This is the lowest shell round the sides and back of a delivery robot's base, and it also locks the wheel covers in place. Heights are from the floor, other places from the base's middle. It meets the front skirt 60 mm ahead. Wheel covers and service panel lap over its top from about 77 mm up, with inner faces 235.4 mm to each side and 260 mm behind, and 100 mm corners. On each side two steel tabs of the cover, 16 mm wide, hang behind it with outer faces at 229.5 mm: one 47 mm ahead, over an M4 thread at height 63, the other 62 mm behind. The floor plate's tail, underside at 46 mm, has M4 threads 45 mm to each side, 236 mm back. It must drop straight down to free the covers, let cooling air in, and stand shoes and wet mops. 3,000 a year.

A U-shaped band does all this, from 42 to 84 mm high with a 3 mm wall. At the top it is 235 mm to each side and 259 mm back, so it slips under the covers with at least 0.4 mm to spare. Its sides lean in by 1° toward the floor, which suits both the mould's draw and the drop in service. Below 53 mm they turn under by 30°, out of the way of shoes.

At each front tab a 14 mm wide pad fills the gap, so one M4 screw clamps sill and tab together. Its head lies in a recess with 2.85 mm left under it. At the rear tab a thin rib is enough to keep the tab from swinging out. Two lugs, 4 mm thick, reach under the floor plate for the tail screws.

Each side has four air windows of 10 × 12 mm, with upright bars between them. I mould it in ABS, which is tough enough for kicks and isn't harmed by water.

The part in build123d (millimetres):

```python
"""Sill."""

import math
from functools import cache
from build123d import *

SIDES = (1, -1)  # the robot's left, its right
WALL = 3  # all shells
RIB = 1.8
DRAFT = 1
LONG_DRAFT = 0.7  # the two ends that meet the front skirt
PIN_DRAFT = 0.5  # pads and ribs at the covers' tabs
SEAM = 0.4  # between two shells
BASE_X, BASE_Y, CORNER = 235, 260, 100  # half width, half length, corner radius
SKIRT_LOW, SKIRT_KNEE, SKIRT_TUCK = 42, 53, 30  # lower edge, and where and by what angle it turns under
SILL_TOP = 84
SKIRT_END = -60  # the front skirt meets the sill here
INTAKE_YS, INTAKE_Z, INTAKE_H, GRILLE_PITCH, GRILLE_BAR = (-146, 165), 69, 14, 12.5, 2.5
SILL_SCREW_Y, SILL_SCREW_Z = -47, 63
SILL_LUG_X, SILL_LUG_Y = 45, 236
COVER_TAB_YS = (SILL_SCREW_Y, 62)
COVER_TAB_X = 229.5
FLOOR_Z = 46
FLOOR_T = 4
FLOOR_TOP = FLOOR_Z + FLOOR_T
FAR = 600


def tan(degrees):
    return math.tan(math.radians(degrees))


def outline(corners, inset=0):
    """A face through corners (u, v) or (u, v, radius), listed anticlockwise, and set in by inset."""
    points, edges, arcs = [Vector(*c[:2]) for c in corners], [], []
    for k, (corner, p) in enumerate(zip(corners, points)):
        a, b = (p - points[k - 1]).normalized(), (points[(k + 1) % len(points)] - p).normalized()
        turn = math.atan2(a.cross(b).Z, a.dot(b))
        inward = Vector(-a.Y - b.Y, a.X + b.X).normalized()
        p += inward * (inset / math.cos(turn / 2))
        r = max(corner[2] - inset * math.copysign(1, turn), 0) if len(corner) > 2 else 0
        run = r * abs(math.tan(turn / 2))
        arcs.append((p - a * run, p + inward * math.copysign(r / math.cos(turn / 2) - r, turn), p + b * run))
    for arc, after in zip(arcs, arcs[1:] + arcs[:1]):
        if (arc[0] - arc[2]).length > 1e-6:
            edges.append(Edge.make_three_point_arc(*arc))
        if (arc[2] - after[0]).length > 1e-6:
            edges.append(Edge.make_line(arc[2], after[0]))
    return Face(Wire(edges))


def oblong(u0, u1, v0, v1, r=0, inset=0):
    return outline([(u, v, r) if r else (u, v) for u, v in ((u0, v0), (u1, v0), (u1, v1), (u0, v1))], inset)


def centred(u, v, w, h, r=0, inset=0):
    return oblong(u - w / 2, u + w / 2, v - h / 2, v + h / 2, r, inset)


def disc(u, v, d):
    return Face(Wire.make_circle(d / 2, Plane((u, v, 0))))


def both_sides(half):
    """The corners of a symmetric outline from those of its +u half."""
    return half + [(-c[0], *c[1:]) for c in reversed(half)]


def pad(face, axis, start, end, lean=0):
    """The face, drawn in the two other coordinates, from start to end along x, y or z; its sides lean in by that angle on the way."""
    plane = {"x": Plane.YZ.offset(start), "y": Plane.XZ.offset(-start), "z": Plane.XY.offset(start)}[axis]
    way = Vector(*[float(axis == name) for name in "xyz"]) * (end - start)
    solid = Solid.extrude(plane * face, way)
    if not lean:
        return solid
    walls = [f for f in solid.faces() if abs(f.normal_at().dot(way)) < 1e-6]
    return solid.draft(walls, Plane(plane.origin, z_dir=way), lean)


def peg(u, v, d, axis, start, end, lean=0):
    return pad(disc(u, v, d), axis, start, end, lean)


def grille(y, z, count, h):
    """The windows of an intake, between its upright bars."""
    return [centred(y + (n - (count - 1) / 2) * GRILLE_PITCH, z, GRILLE_PITCH - GRILLE_BAR, h, 1.5) for n in range(count)]


@cache
def sill_body(t):
    knee = SKIRT_KNEE + t * tan(SKIRT_TUCK / 2)
    plan = lambda z: outline(both_sides([(BASE_X, SKIRT_END - 60), (BASE_X, BASE_Y - 1, CORNER)]), t + (SILL_TOP - z) * tan(DRAFT))
    with BuildPart() as body:
        add(pad(plan(SILL_TOP + 5), "z", SILL_TOP + 5, knee, DRAFT))
        add(pad(plan(knee), "z", knee, SKIRT_LOW - (5 if t else 0), SKIRT_TUCK))
    return body.part


def sill_holes(side):
    shapes = [*grille(INTAKE_YS[1], INTAKE_Z - 1, 4, INTAKE_H - 2), disc(SILL_SCREW_Y, SILL_SCREW_Z, 4.5)]
    holes = [pad(shape, "x", side * (BASE_X - 14), side * (BASE_X + 60)) for shape in shapes]
    return holes + [peg(SILL_SCREW_Y, SILL_SCREW_Z, 8.6, "x", side * (COVER_TAB_X + WALL), side * (BASE_X + 60))]


def sill_bounds():
    return pad(oblong(-FAR, FAR, SKIRT_END + SEAM, FAR), "z", SILL_TOP, 0, LONG_DRAFT)


with BuildPart() as sill:
    add(sill_body(0))
    add(sill_body(WALL), mode=Mode.SUBTRACT)
    for s in SIDES:  # a pad and a rib for the covers' tabs, and lugs under the floor plate's tail
        for y, w in zip(COVER_TAB_YS, (14, RIB)):
            add(pad(centred(s * (COVER_TAB_X + 2), y, 4, w), "z", FLOOR_Z, SILL_SCREW_Z + 7, PIN_DRAFT) & sill_body(WALL / 2))
        add(pad(oblong(s * SILL_LUG_X - 7, s * SILL_LUG_X + 7, SILL_LUG_Y - 6, BASE_Y - 5, 2), "z", SKIRT_LOW, FLOOR_Z, DRAFT) & sill_body(WALL / 2))
        add(peg(s * SILL_LUG_X, SILL_LUG_Y, 4.5, "z", SKIRT_LOW, FLOOR_TOP), mode=Mode.SUBTRACT)
        add(sill_holes(s), mode=Mode.SUBTRACT)
    add(sill_bounds(), mode=Mode.INTERSECT)

result = sill.part
```
